Parallel linkages in a small balanced robot need twelve of these a year. Each joins two pivots exactly 190 mm apart, and its length must match that of its neighbours or the linkage binds. A pivot is a 5 mm pin in two flanged bearings, 13 mm in diameter and 4 mm wide including a flange of 15 × 1 mm. The outer faces of the two flanges stand 14 mm apart. The worst load is 25 N, push or pull. In the same layer runs a parallel link, 10 mm wide with 28 mm round ends, whose centre line comes as near as 22.5 mm. Its pivots always stay at least 48 mm from those of this part. The part must be light, because counterweights carry it. It works indoors, up to 35 °C.

Matching length and low mass decide this part; the load hardly does. ABS plate is light and strong enough. A printed bar of this length would tend to warp, so it is milled, with both bearing seats at a true 190 mm.

The plate is 12 mm thick, which with a 1 mm flange on each side gives the 14 mm over the bearings. The seats are 12.95 mm, so the rings press in and stay tight when the plastic warms.

The bar is 10 mm wide between 28 mm bosses, blended with 5 mm radii. When the neighbour comes within 22.5 mm, a boss on one and the bar of the other leave 22.5 − 14 − 5 = 3.5 mm. Two bosses never touch: with their pivots at least 48 mm apart, they leave 48 − 28 = 20 mm.

Pushed at both ends, a 10 × 12 mm ABS bar of 190 mm buckles near 600 N, far above 25 N.

CAD program (CadQuery, mm):

```python
"""Bar with a boss at each end, each boss bored through for two bearings."""

import math

import cadquery as cq

LINK_BEARING = (5, 13, 4, 7.6)
BREAK = 0.3  # lead-in chamfer
PRESS_SMALL = 0.05
LINK_SEAT = LINK_BEARING[1] - PRESS_SMALL
UPPER_L = 190
BOSS_D = 28
LINK_T = 12
BAR_W = 10
BLEND = 5

BAR_PIVOTS = (0, UPPER_L)

# distance from a boss centre to where the bar's sides meet the boss
neck = math.sqrt((BOSS_D / 2) ** 2 - (BAR_W / 2) ** 2)

link = (
    cq.Workplane("XY")
    .moveTo(neck, BAR_W / 2)
    .lineTo(UPPER_L - neck, BAR_W / 2)
    .threePointArc((UPPER_L + BOSS_D / 2, 0), (UPPER_L - neck, -BAR_W / 2))
    .lineTo(neck, -BAR_W / 2)
    .threePointArc((-BOSS_D / 2, 0), (neck, BAR_W / 2))
    .close()
    .extrude(LINK_T)
    .edges("|Z")
    .fillet(BLEND)
    .faces(">Z")
    .workplane(origin=(0, 0, 0))
    .pushPoints([(x, 0) for x in BAR_PIVOTS])
    .hole(LINK_SEAT)
    .faces("<Z or >Z")
    .edges()
    .chamfer(BREAK)
)

result = link
```
